Eight small rollers guide a carriage inside an ultra-high-vacuum valve, and one axle design must serve them all.

Datum is the carriage face from which the axle stands out. The roller is stainless steel, 4 mm wide with a 5 mm bore, and must turn freely without grease. The carriage is stainless too, with 4 mm holes. Four of these are 8 mm deep and open at the far end; the other four meet a 6 mm vent hole that begins 7 mm down.

The channel wall is 7 mm away at the open holes and 7.5 mm at the others, where a weld root needs 2 mm. The cylinder pushes off centre, which loads a roller with up to 147 N across the axle.

It must last 40,000 cycles at 1e-10 mbar and a 200 °C bake, so nothing may evaporate from the metal. The valve is built 1,000 times a year, which makes 8,000 axles.

Stainless turning on dry stainless would gall, so the axle is phosphor bronze, wrought and free of lead and zinc, which would evaporate in the bake. It is a plain round part with three diameters, turned from bar.

The seat is 4.03 mm, a press fit in the 4 mm hole, with a tapered tip to start it. At 7 mm long it stops where the vent begins, so no gas is shut in behind it.

The journal is 4.9 mm in the 5 mm bore and 4.3 mm long, which gives the roller 0.3 mm of end play. A 7 mm head keeps the roller on, without a clip. It ends 5.5 mm from the carriage, 2 mm short of the weld root.

The roller's middle is up to 2.3 mm out from the carriage, so the seat bends with 147 × 2.3/(π × 4.03³/32) = 53 MPa. Pressure on the journal is 147/(4.9 × 4) = 7.5 MPa.

The model, in FreeCAD:

```python
"""Axle."""

import FreeCAD as App
import Part
from FreeCAD import Vector

BODY_W = 140
WALL = 2.5
INSIDE_W = BODY_W - 2 * WALL
CARRIAGE_W = 120
PLAY = 0.3
ROLLER_W = 4
JOURNAL_D = 5
AXLE_D = 4
SEAM_ROOM = 2
RUN = 0.05
AXLE = [(1.8, -7), (AXLE_D / 2 + 0.015, -6.3), (AXLE_D / 2 + 0.015, 0), (JOURNAL_D / 2 - RUN, 0),
        (JOURNAL_D / 2 - RUN, ROLLER_W + PLAY), (3.5, ROLLER_W + PLAY), (3.5, (INSIDE_W - CARRIAGE_W) / 2 - SEAM_ROOM)]


def turned(*outline):
    """A half section revolved about z."""
    points = [Vector(x, 0, z) for x, z in outline]
    face = Part.Face(Part.makePolygon(points + points[:1]))
    return face.revolve(Vector(0, 0, 0), Vector(0, 0, 1), 360)


result = turned((0, AXLE[0][1]), *AXLE, (0, AXLE[-1][1]))
Part.show(result)
```
